People pull this mains plug out by its soft outer grip, with up to 60 N, and sometimes the cord is tugged with 100 N. The grip is formed over a finished core, measured here from the rim of the plug's rigid shroud. The shroud is 32.4 x 24.4 mm and its back edge lies at 21 mm. From there a cup of 25.4 x 19.4 mm runs to 26.5 mm, with two windows of 6 x 2 mm in each wide wall.

A grooved PVC filling follows, 23 x 15 mm at 33 mm and 18 x 13 mm at 38 mm, and ends at 50 mm. On one narrow side, at 30 mm, it carries a trimmed gate stub of 2.4 x 1.8 mm, up to 0.5 mm high. An 11 mm PVC-jacketed cable leaves it. The whole end may be 36 x 28 mm across and 80 mm long, for indoor racks, at 200,000 a year.

The grip must bond to a PVC jacket and filling and bend with the cord, so it is flexible PVC of about 90 Shore A, insert moulded in two halves parted along the narrow sides.

It starts at the shroud's back edge at 30.5 x 22.5 mm, about 1 mm inside it all round. Over the cup the skin is 1.5 mm or more, less 0.25 mm under the recessed panel. The PVC also enters the four windows and fuses to the filling behind them.

The waist is 22.5 x 17 mm at 38 mm. Behind it a ridge, 25 x 21.5 mm, gives the fingers 1.2 mm at the sides and 2.2 mm on the wide faces. Nine fine cross grooves on each wide face add grip.

The tail tapers from 17 to 15 mm and ends at 68 mm. Three rows of 1.3 mm slots, their 4 mm bridges a quarter turn apart, let it bend both ways and release along the mould's pull.

The part in FreeCAD (millimetres):

```python
"""Plug body."""

import FreeCAD as App
import Part
from FreeCAD import Vector
from math import radians, sin, tan

DRAFT = 0.6
SIDE_DRAFT = 2  # the narrow sides of grip and filling, from their parting
NOSE_W = 28
NOSE_H = 20
NOSE_L = 20
CORD_D = 11
JACKET_END = 45
GRIP_W = 30.5
PLUG_GRIP = [*((z, GRIP_W, 22.5, 3.5) for z in (NOSE_L, 21.5, 23, 26)), (29, 30, 22, 3.5),
             (32, 28, 20.5, 3.3), (35, 24.5, 18, 3), (38, 22.5, 17, 2.6), (40.5, 23.5, 18.5, 2.4),
             (42.5, 25, 21, 2.4), (44, 25, 21.5, 2.4), (45.5, 23.5, 20, 2.6)]
GRIP_BACK = (48, 15, 14.5, 6)
PANEL_Z, PANEL_L, PANEL_W, RELIEF_DEPTH = 24.5, 5, 19, 0.25
RIB_Z, RIB_PITCH, RIB_COUNT, RIB_GAP, RIB_L, RIB_TAPER = 28.5, 1.1, 9, 0.5, 16, 0.7
TAIL_ROOT, TAIL_END, TAIL_ROOT_D, TAIL_TIP_D, TAIL_EDGE = 46, 68, 17, 15, 1
TAIL_SLOT_Z, TAIL_SLOT_PITCH, TAIL_SLOT_W, TAIL_SLOT_R, TAIL_BRIDGE = 52.5, 4.7, 1.3, 0.5, 4
PLUG_INNER = [(33, 23, 15, 3), (38, 18, 13, 3), (44, 18, 15, 3)]
INNER_NECK = [(z, 13.6, 13.6, 6) for z in (48, 50)]
GROOVE_Z, GROOVE_W, GROOVE_SIDE, GROOVE_MIDDLE = (28, 32, 36, 40), 2, 5.8, 3.4
SHROUD_W, SHROUD_L = 32.4, 21
FLOOR_END, CUP, CUP_END, CUP_WALL = 23, (23, 17, 3), 26.5, 1.2
WINDOW_PITCH, WINDOW_W, WINDOW_L = 9, 6, 2
GATE_W, GATE_L, STUB_H = 2.4, 1.8, 0.5  # a trimmed gate leaves a stub up to this high

X, Y, Z = Vector(1, 0, 0), Vector(0, 1, 0), Vector(0, 0, 1)


def outline(points, radii):
    """A closed outline with a radius for each corner, 0 for a sharp one."""
    corners = []
    for i, (point, r) in enumerate(zip(points, radii)):
        back = (points[i - 1] - point).normalize()
        on = (points[(i + 1) % len(points)] - point).normalize()
        half = back.getAngle(on) / 2
        reach = r / tan(half)
        middle = point + (back + on).normalize() * (r / sin(half) - r)
        corners.append((point + back * reach, middle, point + on * reach))
    edges = []
    for i, (start, middle, end) in enumerate(corners):
        edges.append(Part.LineSegment(corners[i - 1][2], start).toShape())
        if radii[i] > 0:
            edges.append(Part.Arc(start, middle, end).toShape())
    return Part.Wire(edges)


def section(z, w, h, r):
    """A rounded rectangle whose narrow sides lean away from the parting."""
    x = w / 2 - h / 2 * tan(radians(SIDE_DRAFT))
    points = [(w / 2, 0), (x, h / 2), (-x, h / 2), (-w / 2, 0), (-x, -h / 2), (x, -h / 2)]
    return outline([Vector(px, py, z) for px, py in points], [0, r, r, 0, r, r])


def loft(rows, ruled=False):
    return Part.makeLoft([section(*row) for row in rows], True, ruled, False, 8)


def rounded(centre, w, h, r, up):
    """A rounded rectangle, w along x and h along up."""
    dx, dy = X * (w / 2), up * (h / 2)
    return outline([centre - dx - dy, centre + dx - dy, centre + dx + dy, centre - dx + dy], [r] * 4)


def mirrored(shape):
    return shape.mirror(Vector(0, 0, 0), Y)


def gate():
    """The room that the inner mould's gate stub takes in the body."""
    x, z = PLUG_INNER[0][1] / 2, sum(GROOVE_Z[:2]) / 2
    length = STUB_H + 0.1
    return Part.makeBox(length, GATE_W, GATE_L, Vector(x + STUB_H - length, -GATE_W / 2, z - GATE_L / 2))


def groove(way, x, z, w, h):
    """A groove's room, from the middle plane outwards, widening by the draft."""
    depth = NOSE_H / 2
    flare = 2 * depth * tan(radians(DRAFT))
    near = rounded(Vector(x, 0, z), w, h, 0, Z)
    far = rounded(Vector(x, way * depth, z), w + flare, h + flare, 0, Z)
    return Part.makeLoft([near, far], True, True)


def inner_form():
    w, h, r = CUP
    lean = 2 * (CUP_END - FLOOR_END) * tan(radians(DRAFT))
    rows = [(FLOOR_END, w - lean, h - lean, r), (CUP_END, *CUP), *PLUG_INNER]
    form = loft(rows + INNER_NECK, ruled=True)
    for z in GROOVE_Z:
        for side in (-1, 1):  # on each side of the earth core
            form = form.cut(groove(-1, side * (GROOVE_SIDE + NOSE_W / 2), z, NOSE_W, GROOVE_W))
        if z < GROOVE_Z[-1]:  # between line and neutral
            form = form.cut(groove(1, 0, z, GROOVE_MIDDLE, GROOVE_W))
    return form


def tail():
    """Bend relief: three rows of slots down to the jacket, their bridges a quarter turn apart."""
    relief = Part.makeCone(TAIL_ROOT_D / 2, TAIL_TIP_D / 2, TAIL_END - TAIL_ROOT, Vector(0, 0, TAIL_ROOT))
    relief = relief.makeFillet(TAIL_EDGE, [e for e in relief.Edges if e.CenterOfMass.z > TAIL_END - 0.1])
    depth = TAIL_ROOT_D / 2
    flare = depth * tan(radians(DRAFT))
    for row in range(3):
        z = TAIL_SLOT_Z + row * TAIL_SLOT_PITCH
        slots = []
        if row == 1:
            for side in (-1, 1):
                x = side * (TAIL_ROOT_D + TAIL_BRIDGE) / 2
                near = rounded(Vector(x, 0, z), TAIL_ROOT_D, TAIL_SLOT_W, TAIL_SLOT_R, Z)
                far = rounded(Vector(x, depth, z), TAIL_ROOT_D + 2 * flare, TAIL_SLOT_W + 2 * flare,
                              TAIL_SLOT_R + flare, Z)
                slots.append(Part.makeLoft([near, far], True, True))
        else:
            y, half = TAIL_BRIDGE / 2, TAIL_SLOT_W / 2
            points = [(y, z - half), (y + depth, z - half - flare), (y + depth, z + half + flare), (y, z + half)]
            profile = outline([Vector(-TAIL_ROOT_D, py, pz) for py, pz in points], [TAIL_SLOT_R, 0, 0, TAIL_SLOT_R])
            slots.append(Part.Face(profile).extrude(X * (2 * TAIL_ROOT_D)))
        for slot in slots:
            relief = relief.cut(slot).cut(mirrored(slot))
    return relief


def grip():
    """Waisted grip with a rating panel and cross ribs on each wide face, and its tail."""
    form = loft(PLUG_GRIP).fuse(loft([PLUG_GRIP[-1], GRIP_BACK]))
    relief = Part.makeBox(PANEL_W, NOSE_H, PANEL_L, Vector(-PANEL_W / 2, 0, PANEL_Z - PANEL_L / 2))
    for k in range(RIB_COUNT):
        length = RIB_L - k * RIB_TAPER
        z = RIB_Z + k * RIB_PITCH
        relief = relief.fuse(Part.makeBox(length, NOSE_H, RIB_GAP, Vector(-length / 2, 0, z - RIB_GAP / 2)))
    relief = relief.cut(form.translated(Vector(0, -RELIEF_DEPTH, 0)))
    return form.cut(relief).cut(mirrored(relief)).fuse(tail())


def windows():
    """Two windows in each wide wall of the cup; the body's PVC fills them and fuses to the inner mould behind."""
    return Part.makeCompound([
        Part.makeBox(WINDOW_W, 2 * SHROUD_W, WINDOW_L, Vector(x - WINDOW_W / 2, -SHROUD_W, FLOOR_END))
        for x in (-WINDOW_PITCH / 2, WINDOW_PITCH / 2)
    ])


def shroud_cup():
    """The shroud's cup for the inner mould."""
    w, h, r = (CUP[0] + 2 * CUP_WALL, CUP[1] + 2 * CUP_WALL, CUP[2] + CUP_WALL)
    lean = (CUP_END - SHROUD_L) * tan(radians(DRAFT))
    bottom = rounded(Vector(0, 0, SHROUD_L), w, h, r, Y)
    top = rounded(Vector(0, 0, CUP_END), w - 2 * lean, h - 2 * lean, r - lean, Y)
    return Part.makeLoft([bottom, top], True, True).cut(windows())


def plug_insert():
    """All that the plug body is moulded over."""
    cord = Part.makeCylinder(CORD_D / 2, TAIL_END - JACKET_END, Vector(0, 0, JACKET_END))
    return shroud_cup().fuse(inner_form()).fuse(cord).fuse(gate())


# the body starts at the shroud's back
ahead = Part.makeBox(2 * GRIP_W, 2 * GRIP_W, SHROUD_L, Vector(-GRIP_W, -GRIP_W, 0))
body = grip().cut(ahead).cut(plug_insert()).removeSplitter()

result = body
Part.show(result)
```
